Cold refrigerant gas comes down this pipe from the evaporator's outlet toward the compressor of an air conditioner.

Positions are from the bottom of the lower socket, seen from the front.
- Lower socket: opens upward. Upper socket: opens downward, its bottom 40 mm to the left and 477 mm up, at the same depth. Both have a 12.8 mm bore and are 7 mm deep.
- The casing, with the upper socket in it, is lowered onto the pipe, and that joint is then torch-brazed.
- A fan wheel 310 mm across turns in the pipe's plane, with its axis 250 mm to the left and 233 mm up.
- The casing's right wall is 34 mm to the right.
- Foam lagging makes the pipe 24 mm thick.
- Oil travels with the gas and must not collect.
- Pressure: up to 26 bar.
- 400 a year.

The two sockets are 40 mm out of line, and the fan decides where the pipe steps across. If it rose on the upper socket's line, it would pass 210 mm from the fan's axis and leave the air only 43 mm between rim and lagging. So it goes straight up beside the wheel, with 83 mm between rim and lagging, and steps to the left only near the height of its top, between 378 and 428 mm.

The step slopes by 50 mm over its 40 mm. The pipe thus falls all the way from top to bottom, and no oil can lie in it.

Its top end is upright again, so that the socket slides over it as the casing comes down. Past the bend 40 mm are straight: 7 mm in the socket and 33 mm clear for the flame.

Soft copper tube of 12.7 x 0.7 mm is bent at a radius of 26 mm, about twice its diameter. At 26 bar it sees 2.6 x 12.7 / (2 x 0.7) = 24 MPa.

CAD program (build123d, mm):

```python
"""Suction riser."""

from build123d import *

PIPE_WALL = 0.7
SUCTION_D = 12.7
FITTING_REACH, SUCTION_REACH = 12, 16  # from a fitting's centre to the bottom of its sockets
HEADER_X = 250
SUCTION_BEND = 26
SUCTION_X = 210
RISER_JOG = (640, 690)
SUCTION_Y, SUCTION_Z = -224, 755
SWITCH_Z = 250


def tube(path, d, wall):
    with BuildPart() as piece:
        with BuildSketch(Plane(origin=path @ 0, z_dir=path % 0)):
            Circle(d / 2)
            Circle(d / 2 - wall, mode=Mode.SUBTRACT)
        sweep(path=path)
    return piece.part


RISER_ROUTE = [(x, SUCTION_Y, z) for x, z in ((HEADER_X, SWITCH_Z + FITTING_REACH), (HEADER_X, RISER_JOG[0]), (SUCTION_X, RISER_JOG[1]),
                                              (SUCTION_X, SUCTION_Z - SUCTION_REACH))]
points = RISER_ROUTE
d = SUCTION_D
wall = PIPE_WALL
radius = SUCTION_BEND

with BuildLine() as route:
    FilletPolyline(*[Vector(p) - Vector(points[0]) for p in points], radius=radius)

result = tube(route.wire(), d, wall)
```
